- This part and an identical one, turned half round, close into the hollow post of a folding mast.
- Heights are from the fold's pivot axis, which runs athwartships. The post reaches from 45 below it to 1,470 above, where a cross plate is welded on.
- A pivot sleeve of 45 diameter and 110 length passes through both sides of the post. The deck cheeks stand 116.6 apart.
- A 10 mm plate lug, 120 high from 525 to 645, passes fore and aft through the post's middle. The folding actuator pulls it with up to 6 kN, at most 980 N m about the pivot in mid-fold.
- Cables enter and leave through the sides at 440, 890 and 1,390, in bundles of up to 40.
- The mast weighs 49 kg, centred 1 m up, and must hold at 1 g sideways.
- Salt spray. 12 a year.

Square tube would need its lug slot and side holes cut after the fact, on four faces. Two folded channels get every opening from the laser while they are flat, and both are the same piece. Each is 4 mm 5052, 120 across the web with 50 mm flanges, so the closed post is 120 × 100 and clears the cheeks.

The webs form the sides, with the pivot hole of 45.1 and three cable holes of 45. The flanges meet on the fore and aft faces' centre line, where sideways bending is nil. Half the lug's slot is cut from each flange's edge.

At 1 g sideways the moment is 49 × 9.81 × 1 = 480 N m. At a cable hole the post keeps about 36,000 mm³, which gives 13 MPa. The actuator's 980 N m bends it fore and aft at 17 MPa. Both are far below the 65 of welded metal.

CAD program (FreeCAD, mm):

```python
"""Column half. X and Y run from the post's own axis; Z is the boat's, with the pivot axis at 2490."""

import FreeCAD as App
import Part
from FreeCAD import Vector

ROOT_GAP = 0.1  # left between plates that are welded
MAST_PIVOT = (2670, 2490)
COLUMN, COLUMN_WALL, COLUMN_Z = (120, 100), 4, (2445, 3960)
SLEEVE_D = 45
ACTUATOR_HEAD = (2780, 3065)
ACTUATOR_TAB_T = 10
TAB_ROOT = (ACTUATOR_HEAD[1] - 50, ACTUATOR_HEAD[1] + 70)  # the tab passes through both walls of the column
MAST_CABLE_Z = (2930, 3380, 3880)
MAST_CABLE_HOLE = 45


def block(x0, x1, y0, y1, z0, z1, r=0):
    """A box between these limits, with its upright edges at y1 rounded to r."""
    box = Part.makeBox(x1 - x0, y1 - y0, z1 - z0, Vector(x0, y0, z0))
    if not r:
        return box
    corners = [
        e for e in box.Edges
        if e.CenterOfMass.y > y1 - 0.01 and (e.CenterOfMass.x < x0 + 0.01 or e.CenterOfMass.x > x1 - 0.01)
    ]
    return box.makeFillet(r, corners)


x, y = COLUMN[0] / 2, COLUMN[1] / 2
half = block(-x, x, ROOT_GAP / 2, y, *COLUMN_Z, r=2 * COLUMN_WALL)
half = half.cut(block(-x + COLUMN_WALL, x - COLUMN_WALL, 0, y - COLUMN_WALL, *COLUMN_Z, r=COLUMN_WALL))
for diameter, z in ((SLEEVE_D + ROOT_GAP, MAST_PIVOT[1]), *((MAST_CABLE_HOLE, z) for z in MAST_CABLE_Z)):
    half = half.cut(Part.makeCylinder(diameter / 2, y, Vector(0, 0, z), Vector(0, 1, 0)))
half = half.cut(block(-x, x, 0, (ACTUATOR_TAB_T + ROOT_GAP) / 2, TAB_ROOT[0] - ROOT_GAP, TAB_ROOT[1] + ROOT_GAP))

result = half
Part.show(result)
```
